A transformer limb is stacked from sheets in steps, inside a round insulating tube of 264 mm bore and 740 length that carries the coil, and this part props the tube from the step nearest the limb's flat face. Measured from the limb's axis, that step is a square corner between a sheet face at 112 and the sheet edges of the next packet, at 45 to the side. In a short circuit the coil presses the tube inward with an estimated 4 MPa, of which this prop takes the share of 17 mm of the tube's circumference; it sits in oil at up to 100 C, must not connect the sheet edges electrically, and is pushed in from above after the coil is on. There are four such corners on each of three limbs, so 2,400 are needed a year.

A round rod fits this corner without being turned to any particular angle: it touches the sheet face, the sheet edges and the tube, each along one line.

Those three contacts fix its diameter. At 9.8 its centre lies at 112 + 4.9 = 116.9 and 45 + 4.9 = 49.9, which is 127.1 from the limb's axis. Adding the radius gives 132.0, exactly the tube's inner radius. A thinner rod would let the tube bend inward here before it met the rod.

Beech is cheap, stands hot oil and insulates. A steel rod would bridge the sheet edges and let current flow between them. The load is 4 x 17 = 68 N per mm of length, or 68 / 9.8 = 7 MPa averaged over the diameter, across the grain. That is near what beech bears, so it is to be tested.

The rod is sawn to 740, the tube's full length, so the tube is backed from end to end.

The model, in OpenSCAD:

```openscad
// Step rod E, upright on z = 0 about its own axis, not the limb's.

$fn = 96;

COIL_H = 740;
STEP_ROD_DS = [10.4, 12.9, 10.9, 12, 9.8];

step = 4;

cylinder(d = STEP_ROD_DS[step], h = COIL_H);
```
